A small indoor robot car of 0.55 kg needs 2,000 wheel centres a year, each driven by a gearmotor shaft of 5.4 mm diameter with two flats 3.7 mm apart, which stands 7.5 mm out of the car's side wall, has a 1.7 mm pilot hole 7 mm deep in its end, and turns with up to 0.067 N m. The wheel's middle plane lies 9 mm from that wall, on which screw heads stand 1.65 mm high out to a radius of 25.1 mm; a soft tyre with a groove 8 mm wide and 55.8 mm in diameter is to be stretched on by about 2%. Pupils also screw building parts with 8 mm hole pitch to the wheel's outer face with M3 screws.

The shape is a thin rim and web with many holes, so I mould it in ABS, with 1 degree of draft on all but the shaft's bore and the screw hole. The web is 1.8 mm thick and the rim 1.75 mm, thinning to 1.6 mm at its outer edge, so they cool evenly. The rim is 57 mm across and 8 mm wide, which stretches the tyre by 2%.

A sleeve reaches inward over 6.5 mm of the shaft and ends 1 mm short of the wall. Its bore follows the flats with 0.15 mm of play. The torque gives 67 N mm / 2.6 mm = 26 N on about 12 mm² of each flat, or 2 MPa. A 1.4 mm floor lies against the shaft's end, with a hole for a 2.2 mm tapping screw whose head sinks into the boss.

For the building parts there are 20 holes of 3.6 mm on the 8 mm grid and eight more on a 24 mm radius. Each has a raised ring, so a part that fits inside the tyre bears there and not on the thin web. The outer eight take no part with 4 mm of edge round its hole: it would reach out to 28 mm, but the rim begins at 26.7 mm and stands 1 mm above the rings. Such parts go on the 20 grid holes.

The part in FreeCAD (millimetres):

```python
"""Wheel hub. The wheel's middle plane is z = 0, its outer face looks to +z, and the car's side wall lies at z = -9."""

import math
import FreeCAD as App
import Part
from FreeCAD import Vector

GRID = 8
WALL = 1.52  # thickness of the car's side wall
HALF_WIDTH = 50
WHEEL_Y = 59
RIM_R = 28.5
RIM_W = 8
HUB_WALL, WEB_Z, RING_Z, RING_D, DRAFT = 1.8, -1, 3, 7, 1
RING_HOLE, RING_ROOT, OUTER_RING_R = 3.6, 0.45, 24
BOSS_D, BOSS_BORE, HUB_FILLET = 11, 7.5, 0.7
HUB_FLOOR, SLEEVE_D, SLEEVE_L, HUB_SCREW_HOLE, SHAFT_PLAY = 1.4, 8.6, 6.5, 2.4, 0.15
TT_T = 18.8
TT_SHAFT = 5.4
TT_FLAT = 3.7
TT_OUT = 9
GEARBOX_Y = HALF_WIDTH - WALL - TT_T  # its inner face
SHAFT_END = GEARBOX_Y + TT_T + TT_OUT - WHEEL_Y  # in the hub


def polar(radius, angle):
    return radius * math.cos(math.radians(angle)), radius * math.sin(math.radians(angle))


lean = lambda height: height * math.tan(math.radians(DRAFT))
low, high, web_top, floor_top = -RIM_W / 2, RIM_W / 2, WEB_Z + HUB_WALL, SHAFT_END + HUB_FLOOR
inner = RIM_R - HUB_WALL
rings = [(GRID * i, GRID * j) for i in range(-2, 3) for j in range(-2, 3) if 0 < abs(i) + abs(j) < 4]
rings += [polar(OUTER_RING_R, angle) for angle in range(0, 360, 45)]

ring = Part.makeCone(RING_D / 2, RING_D / 2 - lean(RING_Z - web_top), RING_Z - web_top)
ring = ring.fuse(Part.makeCylinder(RING_D / 2 + RING_ROOT, HUB_WALL / 2, Vector(0, 0, -HUB_WALL / 2))).removeSplitter()
root = [e for e in ring.Edges if isinstance(e.Curve, Part.Circle)
        and abs(e.Curve.Center.z) < 0.01 and e.Curve.Radius < RING_D / 2 + 0.01]
ring = ring.makeFillet(RING_ROOT, root)

section = [(0, SHAFT_END - SLEEVE_L), (SLEEVE_D / 2 - lean(SLEEVE_L), SHAFT_END - SLEEVE_L), (SLEEVE_D / 2, WEB_Z - 1.2),
           (BOSS_D / 2, WEB_Z), (inner, WEB_Z), (inner + lean(WEB_Z - low), low), (RIM_R, low),
           (RIM_R - lean(RIM_W), high - 0.5), (RIM_R - lean(RIM_W) - 0.5, high),
           (inner + lean(high - web_top), high), (inner, web_top), (BOSS_D / 2, web_top),
           (BOSS_D / 2 - lean(RING_Z - web_top), RING_Z), (0, RING_Z)]
profile = Part.makePolygon([Vector(x, 0, z) for x, z in section + section[:1]])
hub = Part.Face(profile).revolve(Vector(0, 0, 0), Vector(0, 0, 1), 360)
corners = [e for e in hub.Edges if isinstance(e.Curve, Part.Circle)
           and (abs(e.Curve.Radius - inner) < 0.01
                or e.Curve.Center.z < web_top - 0.01 and SLEEVE_D / 2 - 0.01 < e.Curve.Radius < BOSS_D / 2 + 0.01)]
hub = hub.makeFillet(HUB_FILLET, corners)

hub = hub.fuse([ring.translated(Vector(x, y, web_top)) for x, y in rings]).removeSplitter()
hub = hub.cut([Part.makeCone(RING_HOLE / 2, RING_HOLE / 2 + lean(RING_Z - WEB_Z), RING_Z - WEB_Z, Vector(x, y, WEB_Z))
               for x, y in rings])
hub = hub.cut(Part.makeCone(BOSS_BORE / 2 - lean(RING_Z - floor_top), BOSS_BORE / 2, RING_Z - floor_top,
                            Vector(0, 0, floor_top)))

# TT gearmotor shaft, 5.4 with two flats
sleeve_end = SHAFT_END - SLEEVE_L
flat = TT_FLAT + SHAFT_PLAY
shaft = Part.makeCylinder((TT_SHAFT + SHAFT_PLAY) / 2, SLEEVE_L, Vector(0, 0, sleeve_end))
shaft = shaft.common(Part.makeBox(flat, 2 * TT_SHAFT, SLEEVE_L, Vector(-flat / 2, -TT_SHAFT, sleeve_end)))
hub = hub.cut(shaft)
mouth = [e for e in hub.Edges if e.BoundBox.ZMax < sleeve_end + 0.01 and e.BoundBox.XMax < TT_SHAFT / 2]
hub = hub.makeChamfer(0.4, mouth)
hub = hub.cut(Part.makeCylinder(HUB_SCREW_HOLE / 2, HUB_FLOOR + 2, Vector(0, 0, SHAFT_END - 1)))

result = hub
Part.show(result)
```
